A survey antenna rides on a pole at the back of a field robot, and its position must be known to millimetres. This part stands the pole on the robot's top rail.

- Rail: 40 mm wide and flat on top, with 1.5 mm chamfers along its edges and an 8 mm slot along its middle that takes M6 screws. The pole's axis is over the slot, 44 mm from the rail's end.
- Pole: aluminium tube, 44.45 mm outside, with a 2 mm wall. It may be drilled to suit.
- The antenna, 0.41 kg, sits about 540 mm above the rail. With the pole and its end plug, bumps of three times gravity give 11 N m at the rail, in any direction.
- The pole must not turn, lift out or rattle, and must come out for transport with hand tools.
- Five a year, outdoors.

A round pole wants a round cup, so I turn one from 60 mm bar in 6061-T6.

The bore is 44.7 mm and holds the last 48 mm of the pole. The tube stands on a ledge 12 mm up. Below the ledge, a 40 mm recess leaves room for the heads of two M6 screws, which go through a 6 mm floor into the slot, 20 mm apart.

With a closed floor, rain that creeps down the bore would stand up to the cross bolt's holes, about 29 mm deep, where it could freeze or corrode the pole fast. So a 5 mm hole through the middle of the floor, between the screw heads, drains into the rail's slot.

Across the rail the cup can only lean on the edge of the rail's flat top, 18.5 mm from the screws. So 11 N m pulls with 11 / 0.0185 = 595 N, shared by two screws.

A cross bolt at 38 mm stops the pole from turning or lifting. The bore's 0.25 mm of play over 48 mm would still grow to almost 3 mm at the antenna. An M6 set screw at 51 mm, square to the bolt, presses the pole to one side, but alone it wouldn't take up the play safely. It sits only 8 mm below the bore's upper edge, where about 9.5 N m of the 11 is left. A bump that throws the antenna away from the screw would thus need 9.5 / 0.008 = 1190 N from its tip, on a 2 mm wall, or the pole's foot would rock. So there is a second M6 set screw at 20 mm, straight below the first. These two alone would leave a bump along the bolt to friction, so a like pair sits a quarter turn round the cup, above and below the bolt. The pole is then held from all sides at two heights, 31 mm apart, and 11 / 0.031 = 355 N from each of the four screws is enough for a bump in any direction.

The part in CadQuery (millimetres):

```python
"""Pole socket."""

import cadquery as cq

CLEAR = {3: 3.4, 4: 4.5, 5: 5.5, 6: 6.6, 8: 9, 10: 11}  # clearance holes, ISO 273
POLE_D = 44.45
POLE_WALL = 2
SOCKET_D, SOCKET_H, SOCKET_FLOOR, SOCKET_SEAT, SOCKET_BOLT_Z, SOCKET_SET_Z, SOCKET_SCREWS, SOCKET_DRAIN = 60, 60, 6, 12, 38, (20, 51), (-10, 10), 5


def turned(*profile):
    """Revolves a profile of (radius, z) about z."""
    return cq.Workplane("XZ").polyline(profile).close().revolve(360, (0, 0, 0), (0, 1, 0))


SOCKET_BORE = POLE_D + 0.25
SOCKET_OUTSIDE = [(SOCKET_D / 2 - 1, 0), (SOCKET_D / 2, 1), (SOCKET_D / 2, SOCKET_H - 1), (SOCKET_D / 2 - 1, SOCKET_H)]
SOCKET_INSIDE = [(SOCKET_BORE / 2 + 1, SOCKET_H), (SOCKET_BORE / 2, SOCKET_H - 1), (SOCKET_BORE / 2, SOCKET_SEAT), (POLE_D / 2 - POLE_WALL - 0.225, SOCKET_SEAT), (POLE_D / 2 - POLE_WALL - 0.225, SOCKET_FLOOR)]

screws = cq.Workplane("XY").pushPoints([(x, 0) for x in SOCKET_SCREWS]).circle(CLEAR[6] / 2).extrude(SOCKET_FLOOR)
drain = cq.Workplane("XY").circle(SOCKET_DRAIN / 2).extrude(SOCKET_FLOOR)  # drains into the rail's slot
bolt = cq.Workplane("XZ").center(0, SOCKET_BOLT_Z).circle(CLEAR[6] / 2).extrude(SOCKET_D / 2, both=True)

socket = turned((0, 0), *SOCKET_OUTSIDE, *SOCKET_INSIDE, (0, SOCKET_FLOOR)).cut(screws).cut(drain).cut(bolt)
for plane, depth in (("YZ", -SOCKET_D / 2), ("XZ", SOCKET_D / 2)):
    socket = socket.cut(cq.Workplane(plane).pushPoints([(0, z) for z in SOCKET_SET_Z]).circle(6 / 2).extrude(depth))  # M6 set screws, take up the pole's play at two heights

result = socket
```
